This part holds the foot of a vertical guide rod on top of its stand tube. Take the tube's top face as zero. The tube is 48 mm outside and 40 inside, with three M6 set screws through its wall at 25 mm down, 120 degrees apart. The rod is 25 mm, ground, and its end finally hangs 50 mm down, fixed from its head. Before that screw is tightened the rod must be able to stand 2 mm lower.

During assembly the foot has to shift up to 3 mm any way sideways, then stay put. Side load is about 440 N at worst. A rubber ring, 50 mm outside and 26 inside, sits on top of your part round the rod and takes the carriage's landing; its underside may be up to 10 mm above zero. Two per machine, 600 a year.

The foot has to move and then lock, so the socket hangs loose in the tube and the three set screws push on it. It is turned from S235 and bored blind.

- **Cup:** 33 mm across in the 40 mm tube leaves 3.5 mm all round, enough for the 3 mm shift. It is 57 mm long, well past the screws at 25 mm.
- **Flange:** 56 × 8 mm. Shifted by 3 mm, it still covers the 48 mm tube on every side and gives the rubber ring a full seat.
- **Bore:** 25.2 mm for the ground rod and 60 mm deep, which puts its floor 52 mm below the tube's top. The rod stands there first, then lifts 2 mm clear when its head is tightened. A 5 mm floor remains.

The rod bears along 58 mm, so 440 N is only 440 / (25 × 58) = 0.3 MPa. The cup's wall is 3.9 mm under the screws. The outside is powder-coated, with the fitted surfaces masked.

CAD program (CadQuery, mm):

```python
"""Rod socket. The rod stands on its floor until the screw at its head lifts it.

Drawn upside down: z = 0 is the flange's upper face, 8 mm above the tube's top, and z runs down into the tube.
GUIDE_Z (the rod's ends) and STAND_TOP (the tube's top) are heights above the ground.
"""

import cadquery as cq

WASHER = {6: (6.4, 12, 1.6), 8: (8.4, 16, 1.6), 10: (10.5, 20, 2)}  # ISO 7089: bore, outside, thickness
SHIM = WASHER[10][2]
EASE = 0.5  # chamfer on turned ends
GUIDE_D = 25
GUIDE_Z = (850, 1979)
STAND_TOP = 900
SOCKET = (56, 8)
SOCKET_CUP = (33, 57)

SOCKET_DEEP = STAND_TOP + SOCKET[1] - GUIDE_Z[0] + SHIM

bore = cq.Workplane("XY").circle((GUIDE_D + 0.2) / 2).extrude(SOCKET_DEEP)

result = (
    cq.Workplane("XY")
    .circle(SOCKET[0] / 2)
    .extrude(SOCKET[1])
    .faces(">Z")
    .workplane()
    .circle(SOCKET_CUP[0] / 2)
    .extrude(SOCKET_CUP[1])
    .edges("<Z or >Z")
    .chamfer(EASE)
    .cut(bore)
)
```
